To choose from a 3D printer's menu, the user turns and presses this part. It sits on a rotary encoder's shaft, 6 mm in diameter, knurled and slotted, which ends 8 mm in front of the panel and moves in by about 0.5 mm when pressed. The screen's window begins 21 mm above the shaft's axis and must not be covered. A reset key, flush with the panel and pressed by finger, lies 10 to 21 mm to the left of that axis. It should turn with one finger as well as with two, and pull off by hand when the panel is opened. Indoor use; 30,000 a year.

A 22 mm disc, 9 mm high, suits two fingers. For one finger, three spokes reach out to a radius of 18 mm, which still leaves 3 mm to the screen's window. They are 3.4 mm wide and 6 mm high, and end flush with the front face. They pass 4 mm in front of the reset key. A spoke that stops there lies across the key, in the finger's way, until the knob is turned on, and a finger that reaches 10 mm down beside a spoke or the disc can press the key and end a print. Turning with one finger and with two is still to be tried on a printed knob with the key in place. If it trips the key, the key must move: shorter spokes would still lead the finger over it.

The front face lies on the printer's plate, so disc and spokes start together and need no support. The material is PETG. The front rim of the disc has a 1.5 mm chamfer.

The socket then opens upward and is reamed to 5.93 mm, 0.07 mm under the shaft. The slotted shaft springs together a little, so the knob holds by friction and still pulls off. At 7 mm deep, the socket bottoms on the shaft's end and leaves 1 mm between knob and panel, twice what a press takes up.

The part in CadQuery (millimetres):

```python
"""Knob, about the shaft's axis. z = 0 is its rear face, 1 mm in front of the panel; +z points to the user, so it is turned over for printing."""

import cadquery as cq

PRESS_FIT = 0.07  # on the diameter; these seats are reamed
LEAD_IN = 0.5
KNOB_D, KNOB_HIGH, KNOB_SPOKE, KNOB_SOCKET, KNOB_SHAFT = 22, 9, 18, 7, 6


def seat(d, deep):
    """A bore with a lead-in at its mouth."""
    return (
        cq.Workplane("XZ")
        .polyline([(0, 0), (d / 2 + LEAD_IN, 0), (d / 2, LEAD_IN), (d / 2, deep), (0, deep)])
        .close()
        .revolve(360, (0, 0), (0, 1))
    )


knob = cq.Workplane("XY").circle(KNOB_D / 2).extrude(KNOB_HIGH).faces(">Z").edges().chamfer(1.5)

spoke = (
    cq.Workplane("XY", origin=(0, 0, KNOB_HIGH))
    .center(KNOB_SPOKE / 2, 0)
    .rect(KNOB_SPOKE, 3.4)
    .extrude(-6)
)
for angle in (30, 150, 270):
    knob = knob.union(spoke.rotate((0, 0, 0), (0, 0, 1), angle))

knob = knob.cut(seat(KNOB_SHAFT - PRESS_FIT, KNOB_SOCKET))  # for the EC11 encoder's split and knurled shaft

result = knob
```
